- Takes current from a stack of button cells to a small lamp board.
- Datum: the board's rear face, z = 0, with z running toward the cells. The board is 1 mm thick, with two plated holes of 1.2 mm at y = ±4.3.
- The front cell's flat plus face, about 11 mm across, rests on the part at z = 1.8 with 3 to 4 N.
- Two LED leads, 0.5 mm square, stand 0.8 mm out of the board at x = ±1.27. The part must never touch them.
- A ring of the other polarity, 11.6 mm inside, lies round it on the board.
- When the tool falls 1 m on its head, the 6 g of cells strike the part, with up to about 400 N by estimate. It may bend, but the lamp must still work.
- Current: 20 mA. Number: 200,000 a year.

The blow decides the shape. A plain bridge over the middle would be beaten down on to the LED's leads and short them. So the crown is a ring, 7.4 mm across with a 5 mm hole. If the cells bend it down, it passes round the leads with nearly 1 mm to spare. The leads stand 0.8 mm high, so it may sink by less than 1 mm before the front cell itself touches them. That it stays within this is to be tested in drops.

The rest is a bridge, 2.5 mm wide, whose top lies at 1.8 mm. Its legs stand at ±4.3 mm, more than 1 mm inside the ring of the other polarity. Each leg narrows to a tab 1 mm wide: the shoulders stand on the board and carry the load, and the tab reaches 0.5 mm beyond the board for solder.

It is stamped from 0.3 mm brass strip in a progressive die and nickel plated for a lasting contact. The bends have an inside radius of one thickness, which brass takes without cracking.

CAD program (FreeCAD, mm):

```python
"""Centre contact. Bridge whose crown is a ring, so that a knock of the cells can't bend it onto the LED's leads.
Its shoulders stand on the board and its tabs go through."""

import FreeCAD as App
import Part
from FreeCAD import Vector

CONTACT_T, CONTACT_W, CONTACT_H, CONTACT_R = 0.3, 2.5, 1.8, 0.3
CROWN_D, CROWN_HOLE = 7.4, 5  # the centre contact's ring, whose hole clears the LED's leads and pads
TAB_PITCH = 8.6
TAB_W = 1
TAB_L = 1.5

top = CONTACT_H - CONTACT_T  # underside of the crown


def rounded_block(length, height, radius):
    """Block from the tabs' ends up to height, its top edges along X rounded."""
    block = Part.makeBox(CONTACT_W, length, TAB_L + height, Vector(-CONTACT_W / 2, -length / 2, -TAB_L))
    edges = [
        e
        for e in block.Edges
        if e.BoundBox.ZMin > height - 0.01 and e.BoundBox.XLength > CONTACT_W / 2
    ]
    return block.makeFillet(radius, edges)


inside = rounded_block(TAB_PITCH - CONTACT_T, top, CONTACT_R)
crown = Part.makeCylinder(CROWN_D / 2, CONTACT_T, Vector(0, 0, top))
crown.rotate(Vector(0, 0, 0), Vector(0, 0, 1), 90)  # keeps the seam within the bridge
hole = Part.makeCylinder(CROWN_HOLE / 2, TAB_L + CONTACT_H + 1, Vector(0, 0, -TAB_L))
beside_tabs = [
    Part.makeBox(CONTACT_W, 2 * TAB_PITCH, TAB_L, Vector(x, -TAB_PITCH, -TAB_L))
    for x in (-TAB_W / 2 - CONTACT_W, TAB_W / 2)
]

contact = rounded_block(TAB_PITCH + CONTACT_T, CONTACT_H, CONTACT_R + CONTACT_T)
contact = contact.cut(inside).fuse(crown).cut(hole)
for box in beside_tabs:
    contact = contact.cut(box)

result = contact.removeSplitter()
Part.show(result)
```
